We need the right half of a toy's twin gearbox; everything is stacked in it. 50,000 a year, greased. Coordinates: x forward, z above the floor, d outward from the middle plane, mm.

- Two motors, 20.1 across, 15.1 over flats, 25 long: axes x -3.1, d 7.6 and -7.6; shafts down, front faces z 74. Bosses: 6.15 below, 9.9 above.
- Steel pins, 2 mm, centred on d 0: 24 long at (x -14.9, z 57.8), gears to 10.65; 20 long at (-3.1, 62.1), gears to 7.6.
- Output hub, 7.1: (-8, 48), d 10.6 to 18.2; 100 mN m stalled.
- Middle plate, d ±0.8, with 4.4 holes at (4.4, 41.6) and (-18, 72.5). The left half has 4.3 sockets there, 1.9 deep from d 0, and 2.2 tapping screws.
- Front shell's screw: face x -10, z 56, d 15.5. Cover's screw: from x -20, z 48, d 16.

Stay within d 18.5.

Assembly decides the shape: one half must hold both motors while the rest is stacked. Its two saddles therefore run on past the middle to d -8.6, beyond the far motor's axis, with slots 0.1 mm wider than the bosses at the near motor and 0.4 mm at the far one. A bridge over the near motor's flat ties them together.

It is injection moulded in ABS round a 1.2 mm plate at d 10.75. The output hub turns in a moulded bore 7.35 mm wide behind its lead-in, in a boss that runs out to d 18.2, so no bearing is bought. Blind bores of 2.02 mm keep the steel pins in.

Two posts of 6.8 mm rise to the middle plate. Their 4.2 mm spigots pass through it into the left half, and carry the screws' pilot holes. The posts are cored from outside to keep the walls thin. A slotted lug takes the front shell's screw, and a block the cover's.

The part in FreeCAD (millimetres):

```python
"""Gearbox right. The gearbox is built up in this half, whose saddles take both motors.

Drawn lying on its side: x is forward, y the height above the floor (the brief's z), and z the brief's d.
In the constants' names, _Y stands for d and _Z for the height.
"""

import math
import FreeCAD as App
import Part
from FreeCAD import Vector

DRAFT, SHUT_OFF = 0.5, 5.0      # of a wall, and of steel that shuts on steel
HOLE_D = 4.8
DRIVE_X, DRIVE_Z = -8.0, 48.0
SEAM_X = -20.0
SCREW_Y, SCREW_Z = 16.0, (48.0, 112.0)
PILOT_D = 1.7
PILOT_L = 6.2
CLEAR_D = 2.4
MODULE = 0.5
PINION = 10
WHEEL = 40
OUTPUT = 38
GEAR_PIN = 2.0
MOUTH = 0.4                     # lead-in of bores, spigots and seats
X = Vector(1, 0, 0)
Y = Vector(0, 1, 0)
Z = Vector(0, 0, 1)
OUTPUT_AT = Vector(DRIVE_X, DRIVE_Z, 0)
CLUSTER_ANGLE, CROWN_ANGLE = 125, 20    # of each pin from the one before it
CLUSTER_AT = OUTPUT_AT + App.Rotation(Z, CLUSTER_ANGLE).multVec(Vector(MODULE * (PINION + OUTPUT) / 2, 0, 0))
CROWN_AT = CLUSTER_AT + App.Rotation(Z, CROWN_ANGLE).multVec(Vector(MODULE * (PINION + WHEEL) / 2, 0, 0))
MOTOR_FLAT = 15.1
MOTOR_L = 25.0
MOTOR_BOSS = 6.15
END_BOSS = 9.9
MOTOR_Y, MOTOR_Z = 7.6, 74.0
MOTOR_BED = MOTOR_Y + MOTOR_FLAT / 2 + 0.1
CRADLE_W = 14.4
SADDLE_T = 1.5
SADDLE_Y = 8.6
CROWN_PIN_L, CLUSTER_PIN_L = 20.0, 24.0
WHEEL_Y = (5.9, 7.4)
CASE_Y, CASE_T, HUB_END, HUB_D = 10.75, 1.2, 18.2, 7.0
CASE_POSTS, CUP_FLOOR = ((4.4, 41.6), (-18.0, 72.5)), 4.2
MID_Y = 0.8
PILOT_Y, POST_PILOT = 1.8, 4.2  # the spigots that locate the left half
LUG_X, LUG_Y, LUG_Z, LUG_T = -10.0, 15.5, 56.0, 1.5
SLANT = math.tan(math.radians(DRAFT))


def rect(x0, x1, y0, y1, z):
    return Part.makePolygon([Vector(x0, y0, z), Vector(x1, y0, z), Vector(x1, y1, z), Vector(x0, y1, z), Vector(x0, y0, z)])


def drafted(x0, x1, y0, y1, z0, z1, taper=DRAFT):
    """A rectangle drawn from z0 to z1, narrowing by the draft."""
    d = abs(z1 - z0) * math.tan(math.radians(taper))
    return Part.makeLoft([rect(x0, x1, y0, y1, z0), rect(x0 + d, x1 - d, y0 + d, y1 - d, z1)], True, True)


def peg(d, z0, z1):
    """A round boss or core of diameter d at z0, narrowing by the draft to z1."""
    h = abs(z1 - z0)
    return Part.makeCone(d / 2, d / 2 - h * SLANT, h, Vector(0, 0, z0), Z if z1 > z0 else -Z)


def rod(d, z0, z1):
    return Part.makeCylinder(d / 2, z1 - z0, Vector(0, 0, z0))


def lead_in(d, z, size=MOUTH):
    """The chamfer at the mouth of a bore that opens downwards at z."""
    return Part.makeCone(d / 2 + size, d / 2 - 0.2, size + 0.2, Vector(0, 0, z))


def end_chamfer(d, z, size=MOUTH):
    """What a chamfer takes from the lower end of a round that ends at z."""
    ring = Part.makeCylinder(d / 2 + 0.2, size + 0.2, Vector(0, 0, z))
    return ring.cut(Part.makeCone(d / 2 - size, d / 2 + 0.2, size + 0.2, Vector(0, 0, z)))


def cradle_room():
    """The room for a motor under its bridge. Its open sides lean, so that the mould's halves shut on a slope there."""
    lean = (MOTOR_BED - CASE_Y) * math.tan(math.radians(SHUT_OFF))
    sections = []
    for z, side, end in ((CASE_Y, 0.1 + lean, 0.1), (MOTOR_BED, 0.1, 0.1 - (MOTOR_BED - CASE_Y) * SLANT)):
        w = CRADLE_W / 2 + side
        sections.append(rect(CROWN_AT.x - w, CROWN_AT.x + w, MOTOR_Z - end, MOTOR_Z + MOTOR_L + end, z))
    return Part.makeLoft(sections, True, True)


def saddle(boss, end, y0, y1):
    """The seat for a motor's boss, which runs on as a slot to the wall's end, with a lead-in there."""
    r = boss / 2 + 0.05
    side = [(r, MOTOR_Y), (r + (MOTOR_Y - end) * 1.05 * SLANT, end + 2 * MOUTH), (r + (MOTOR_Y - end) * SLANT + MOUTH, end)]
    points = [Vector(CROWN_AT.x + x, y0, z) for x, z in [*side, *[(-x, z) for x, z in side[::-1]]]]
    arc = Part.Arc(points[-1], Vector(CROWN_AT.x, y0, MOTOR_Y + r), points[0]).toShape()
    profile = Part.Wire([arc] + [Part.LineSegment(a, b).toShape() for a, b in zip(points, points[1:])])
    return Part.Face(profile).extrude(Y * (y1 - y0))


def case_screw_core():
    return Part.makeCylinder(PILOT_D / 2, 20 + PILOT_L, Vector(SEAM_X - 20, SCREW_Z[0], SCREW_Y), X)


def gearbox_half(end):
    """end: where the motors' saddles stop."""
    outer, motor, foot, top = CASE_Y + CASE_T, CROWN_AT.x, MOTOR_Z - 0.1, MOTOR_Z + MOTOR_L + 0.1
    cradle = motor - CRADLE_W / 2, motor + CRADLE_W / 2
    corners = [(8, 38), (8, foot), (-13.5, foot), (-15, 76.2), (-22, 76.2), (-22, 44), (-14, 38), (8, 38)]
    p = Part.Face(Part.makePolygon([Vector(x, y, CASE_Y) for x, y in corners])).extrude(Z * CASE_T)
    # the motor's cradle: a bridge, and a saddle for each end
    p = p.fuse(drafted(*cradle, foot - SADDLE_T, top + SADDLE_T, CASE_Y, MOTOR_BED + CASE_T))
    p = p.cut(cradle_room())
    for z0, z1, boss in ((foot - SADDLE_T, foot, MOTOR_BOSS), (top, top + SADDLE_T, END_BOSS)):
        p = p.fuse(drafted(*cradle, z0, z1, CASE_Y, end)).removeSplitter()
        p = p.cut(saddle(boss, end, z0 - 0.6, z1 + 0.6))
    p = p.cut(drafted(cradle[0] - 1, cradle[1] + 1, foot - 0.5, top + 0.5, end, end + 0.7, taper=45))
    # the output's bearing, the block for the cover's screw, and the lug that is screwed to the front
    p = p.fuse(drafted(SEAM_X, DRIVE_X - 3, SCREW_Z[0] - 2.2, SCREW_Z[0] + 2.2, outer, HUB_END + 0.1))
    p = p.cut(case_screw_core())
    p = p.fuse(drafted(LUG_X - LUG_T, LUG_X, DRIVE_Z + 2.6, LUG_Z + 2.8, outer, HUB_END))
    p = p.fuse(peg(HUB_D + 2.5, outer, HUB_END).translated(OUTPUT_AT)).removeSplitter()
    for core in (peg(HUB_D + 0.35, CASE_Y, HUB_END + 1), lead_in(HUB_D + 0.35, CASE_Y)):
        p = p.cut(core.translated(OUTPUT_AT))
    p = p.cut(drafted(LUG_X - 3, LUG_X + 1, LUG_Z - CLEAR_D / 2, LUG_Z + CLEAR_D / 2, HUB_END + 0.1, LUG_Y - CLEAR_D / 2))
    # blind bores for the two gear pins
    for centre, boss, mouth, length in ((CLUSTER_AT, (outer, outer + 1.1), CASE_Y, CLUSTER_PIN_L), (CROWN_AT, (WHEEL_Y[1] + 0.35, CASE_Y), WHEEL_Y[1] + 0.35, CROWN_PIN_L)):
        p = p.fuse(rod(4.0, *boss).translated(centre)).removeSplitter()
        for core in (rod(GEAR_PIN + 0.02, mouth, length / 2 + 0.1), lead_in(GEAR_PIN, mouth, 0.3)):
            p = p.cut(core.translated(centre))
    for x, y in CASE_POSTS:
        p = p.fuse(peg(6.8, CASE_Y, MID_Y).translated(Vector(x, y, 0)))
    return p.removeSplitter()


p = gearbox_half(-SADDLE_Y)
for x, y in CASE_POSTS:
    at = Vector(x, y, 0)
    p = p.fuse(peg(POST_PILOT, MID_Y, -PILOT_Y).translated(at))
    for core in (end_chamfer(POST_PILOT - 0.05, -PILOT_Y), peg(HOLE_D, CASE_Y + CASE_T, CUP_FLOOR), rod(PILOT_D, -PILOT_Y, CASE_Y)):
        p = p.cut(core.translated(at))

result = p.removeSplitter()
Part.show(result)
```
